Please design the piece that lets a toy robot's head rock from side to side while it walks. Heights are from the rocking axis, which lies in the middle of the top tie.

The tie is a level sheet, 2.5 mm thick, with a slot 14.6 mm long fore and aft and 4 mm wide. The slot is open to one side until you are in, then it is closed. The head's floor has its underside 6.5 mm up, is 2.5 mm thick and can be cut to suit you; that joint must be tight. The head tilts 25° each way and weighs about 14 g. Below the axis there is 15 mm of free height.

A child may pick up the whole robot by its head, 1.6 N, or shove the head sideways. No glue. 20,000 a year, used indoors.

One upright plate can do this if it is tight above and loose below. I cut it by laser from 2.5 mm plywood with the face grain running up it, because a sideways shove bends it across its thickness.

At the tie it narrows to 14 mm, between shoulders and a foot that are both 18.5 mm wide. The shoulders rest on the ends of the tie's slot, about 2 mm at each end, and carry the head. The foot hooks under the same ends when the robot is lifted.

The notches between them are 4 mm high. At 25° the free height shrinks to 4 × cos 25° − 2.5 × sin 25° = 2.57 mm, just enough for the 2.5 mm tie. A lower notch would jam, and so would a sheet over 2.55 mm. For such a batch, cut the notches and the tie's slot to 1.6 times the measured thickness, which is 4.3 mm for a 2.7 mm sheet. Take half of what the notches gain off the 4.5 mm of neck above them, so that the head's underside stays 6.5 mm up: with NECK_GAP at 4.3, NECK_H is 4.35.

On top, a 14 mm tab goes through the head's floor and ends flush, with the shoulders as its stop. Chamfers of 0.4 mm lead it in. Cut the floor's slot 2.42 mm wide, 0.08 mm less than the sheet, with sides 13.8 mm long and ends bowed out by 0.5 mm. It then pinches the tab, whose corners crush into the bowed ends, and holds without glue.

CAD program (CadQuery, mm):

```python
"""Neck. Fast in the head's floor and loose in the tie: it rocks on its lower shoulders, and its foot keeps it captive. Its origin lies on the rocking axis. It is drawn flat: y is up and x runs fore and aft."""

import cadquery as cq

PLY = 2.5  # set to the measured thickness of each batch, so that the tab ends flush with the head's floor
LEAD_IN = 0.4  # chamfer on the corners of the tab and the foot
NECK_W, NECK_H, NECK_TAB = 18.5, 4.5, 14
NECK_GAP = 4  # width of the tie's slot and height of the neck's notches, which ride on its ends
CHIN = NECK_GAP / 2 + NECK_H  # from the rocking axis, in the middle of the tie, to the head's underside


def tenon(length, width):
    """A strip with chamfered corners; what stands out of a plate is its tab."""
    return cq.Workplane("XY").box(length, width, PLY).edges("|Z").chamfer(LEAD_IN)


neck = (
    cq.Workplane("XY")
    .box(NECK_W, NECK_H, PLY)
    .translate((0, CHIN - NECK_H / 2, 0))
    .union(tenon(NECK_TAB, 2 * PLY).translate((0, CHIN, 0)))
    .union(cq.Workplane("XY").box(NECK_TAB, NECK_GAP, PLY))
    .union(tenon(NECK_W, PLY).translate((0, -(NECK_GAP + PLY) / 2, 0)))  # foot
)

result = neck
```
